- Houses a motor's two cable receptacles, facing rearward. IP65, hosed.
- Datum: centre of its base; y rearward, z away from the motor. Room: 68 high.
- Motor pad: M4 threads at (±43.5, ±30); wires come up at (±22, 3.5), with a socket flange reaching x = -39. A gasket lies in the pad, between y = ±21.5.
- Receptacles: centres at x = ±22, z = 26.7; bodies 24 across, reaching 12 behind their flanges. Each has four M3 x 8 screws, 27 square, through its 2.4 flange and a common plate 81 x 37 x 2, whose back is at y = 22.1. A sponge ring, 26 inside and 32.4 outside, seals each and needs a 1 mm gap.
- Lid: 86 x 31 x 2.5, back at z = 44.5, M3 x 6 screws at (±38, ±8), sponge gasket likewise.
- Must earth to the motor.
- 3,000 a year.

A hollow box with thin walls, at 3,000 a year, justifies a pressure die; I cast it in A380. The die parts at the base, so the wiring room opens downward and the outside tapers by 1 degree. The walls are 3 mm and the whole is 47 high.

No screw may open a path for water. The wall behind the receptacles is thickened to about 7 mm, and a ledge at each end backs the lid's screws, so that all M3 threads are blind. The M4 screws pass through ears outside the gasket.

The base and the receptacle seat are milled flat. Round each receptacle hole a recess 1 deep holds the sponge ring, so the plate closes metal to metal, which also serves earthing. The lid lies in a recess of its own, over a hatch 63 by 21 that lets a fitter reach the contacts.

The model, in CadQuery:

```python
"""Connector box."""

import math
import cadquery as cq

GASKET_GAP = 1
BOX_W, BOX_L, BOX_FLANGE_T, BOX_EAR_T = 98, 70, 6.7, 3.7
BOX_BODY_W, BOX_BODY_L, BOX_H, BOX_DRAFT = 97, 42, 47, 1
BOX_WALL, BOX_FACE_WALL, BOX_ROOF_Z, BOX_LEDGE_Z, BOX_LEDGE_W, BOX_STOCK = 3, 5.5, 40.5, 37.5, 12, 0.5
BOX_SCREW_X = 43.5
BOX_SCREW_Y = 30
BOX_SCREWS = [(sx * BOX_SCREW_X, sy * BOX_SCREW_Y) for sx in (1, -1) for sy in (1, -1)]
BOX_FACE_Y = 22.1
BOX_SEAT_Z = 7.2
GASKET_LAND, GASKET_PLAY = 3.2, 0.6
SIDE_W, SIDE_H = 81, 37
SOCKET_X, SOCKET_Z = 22, 26.7
SOCKET_HOLES = 27
SOCKET_HOLE_D, SOCKET_HOLE_L, SOCKET_THREAD_L, SOCKET_DRILL_L = 26, 11.5, 4.4, 5.2  # blind threads
SOCKET_RECESS_D = SOCKET_HOLE_D + 2 * GASKET_LAND + GASKET_PLAY
SOCKET_SCREWS = [(s * SOCKET_X + sx * SOCKET_HOLES / 2, sy * SOCKET_HOLES / 2) for s in (-1, 1) for sx in (1, -1) for sy in (1, -1)]
TOP_W, TOP_L, TOP_T, TOP_HATCH_W, TOP_HATCH_L = 86, 31, 2.5, 63, 21
TOP_THREAD_L, TOP_DRILL_L = 4.3, 5.1  # blind
TOP_SCREWS = [(sx * 38, sy * 8) for sx in (1, -1) for sy in (1, -1)]
TOP_Z = BOX_H - TOP_T
TAP_DRILL = {3: 2.5, 4: 3.3, 5: 4.2, 6: 5, 8: 6.8}
CLEARANCE = {3: 3.4, 4: 4.5, 5: 5.5}


def tapped_hole(thread, thread_l, drill_l):
    """The room of a blind tapped hole, down from z = 0."""
    r = TAP_DRILL[thread] / 2
    return (
        cq.Workplane("XZ")
        .polyline([(0, 0), (thread / 2, 0), (thread / 2, -thread_l), (r, -thread_l), (r, -drill_l), (0, -drill_l - 0.6 * r)])
        .close()
        .revolve(360, (0, 0, 0), (0, 1, 0))
        .val()
    )


def rounded(width, length, radius):
    return cq.Sketch().rect(width, length).vertices().fillet(radius)


def flared(width, length, radius, height, angle):
    """A rounded block from z = 0 that widens towards z = height."""
    more = abs(height) * math.tan(math.radians(angle))
    end = rounded(width + 2 * more, length + 2 * more, radius + more)
    return (
        cq.Workplane("XY")
        .placeSketch(rounded(width, length, radius), end.moved(cq.Location((0, 0, height))))
        .loft()
    )


def box_casting():
    """As it leaves the die, which parts at the base."""
    base, face = -BOX_STOCK, BOX_FACE_Y + 0.3
    casting = (
        cq.Workplane("XY", origin=(0, 0, base))
        .placeSketch(rounded(BOX_W, BOX_L, 3))
        .extrude(BOX_FLANGE_T - base, taper=2.5)
    )
    ear = flared(18.6, 2 * BOX_SCREW_Y - BOX_BODY_L - 0.4, 4, BOX_FLANGE_T, 3)
    for x, y in BOX_SCREWS:
        casting = casting.cut(ear.translate((x + math.copysign(5, x), y, BOX_EAR_T)))
    body = (
        cq.Workplane("XY", origin=(0, 0, BOX_EAR_T - 1))
        .placeSketch(rounded(BOX_BODY_W, BOX_BODY_L, 2.5))
        .extrude(BOX_H - BOX_EAR_T + 1, taper=BOX_DRAFT)
    )
    casting = casting.union(body).faces(">Z").edges().fillet(1.5)
    # Raised seat for the side plate
    seat = (
        cq.Workplane("XY", origin=(0, face - 2, BOX_EAR_T - 1))
        .rect(SIDE_W - 1, 5)
        .extrude(SOCKET_Z + SIDE_H / 2 - BOX_EAR_T + 1, taper=0.8)
    )
    casting = casting.union(seat)
    # Wiring room with a ledge at each end for blind threads, hatch, and the recesses for the top plate and its gasket
    room = (
        cq.Workplane("XY", origin=(0, (BOX_WALL - BOX_FACE_WALL) / 2, base))
        .placeSketch(rounded(BOX_BODY_W - 2 * BOX_WALL, BOX_BODY_L - BOX_WALL - BOX_FACE_WALL, 3))
        .extrude(BOX_ROOF_Z - base, taper=1.6)
    )
    casting = casting.cut(room)
    ledge_h = BOX_ROOF_Z - BOX_LEDGE_Z + 0.5
    ledge_more = 2 * ledge_h * math.tan(math.radians(5))
    ledge = (
        cq.Workplane("XY", origin=(0, 0, BOX_LEDGE_Z))
        .rect(BOX_LEDGE_W, BOX_BODY_L - 2 * BOX_WALL)
        .workplane(offset=ledge_h)
        .rect(BOX_LEDGE_W + ledge_more, BOX_BODY_L - 2 * BOX_WALL + ledge_more)
        .loft(ruled=True)
    )
    ledge_x = (BOX_BODY_W - 2 * BOX_WALL - BOX_LEDGE_W) / 2
    for x in (-ledge_x, ledge_x):
        casting = casting.union(ledge.translate((x, 0, 0)))
    hatch = flared(TOP_HATCH_W, TOP_HATCH_L, 4, BOX_ROOF_Z + GASKET_GAP - TOP_Z, 4)
    more = GASKET_LAND + GASKET_PLAY / 2
    gasket = flared(TOP_HATCH_W + 2 * more, TOP_HATCH_L + 2 * more, 4 + more, GASKET_GAP, 10)
    plate = flared(TOP_W + 0.6, TOP_L + 0.6, 3, BOX_H - TOP_Z, 6)
    return (
        casting.cut(hatch.translate((0, 0, TOP_Z - GASKET_GAP)))
        .cut(gasket.translate((0, 0, TOP_Z - GASKET_GAP)))
        .cut(plate.translate((0, 0, TOP_Z)))
    )


face = cq.Plane(origin=(0, BOX_FACE_Y, SOCKET_Z), xDir=(-1, 0, 0), normal=(0, 1, 0))
top_thread = tapped_hole(3, TOP_THREAD_L, TOP_DRILL_L)
socket_thread = tapped_hole(3, SOCKET_THREAD_L, SOCKET_DRILL_L)

box = (
    box_casting()
    .cut(cq.Workplane("XY").box(2 * BOX_W, 2 * BOX_L, 2).translate((0, 0, -1)))
    .cut(
        cq.Workplane("XY")
        .box(BOX_W, 4, BOX_H, centered=(True, True, False))
        .translate((0, BOX_FACE_Y + 2, BOX_SEAT_Z))
    )
)
box = (
    box.copyWorkplane(cq.Workplane("XY", origin=(0, 0, BOX_EAR_T)))
    .pushPoints(BOX_SCREWS)
    .hole(CLEARANCE[4], BOX_EAR_T)
)
box = (
    box.copyWorkplane(cq.Workplane("XY", origin=(0, 0, TOP_Z)))
    .pushPoints(TOP_SCREWS)
    .cutEach(lambda loc: top_thread.moved(loc), True)
)
box = (
    box.copyWorkplane(cq.Workplane(face))
    .pushPoints([(-SOCKET_X, 0), (SOCKET_X, 0)])
    .cboreHole(SOCKET_HOLE_D, SOCKET_RECESS_D, GASKET_GAP, SOCKET_HOLE_L)
)
box = (
    box.copyWorkplane(cq.Workplane(face))
    .pushPoints(SOCKET_SCREWS)
    .cutEach(lambda loc: socket_thread.moved(loc), True)
)

result = box
```
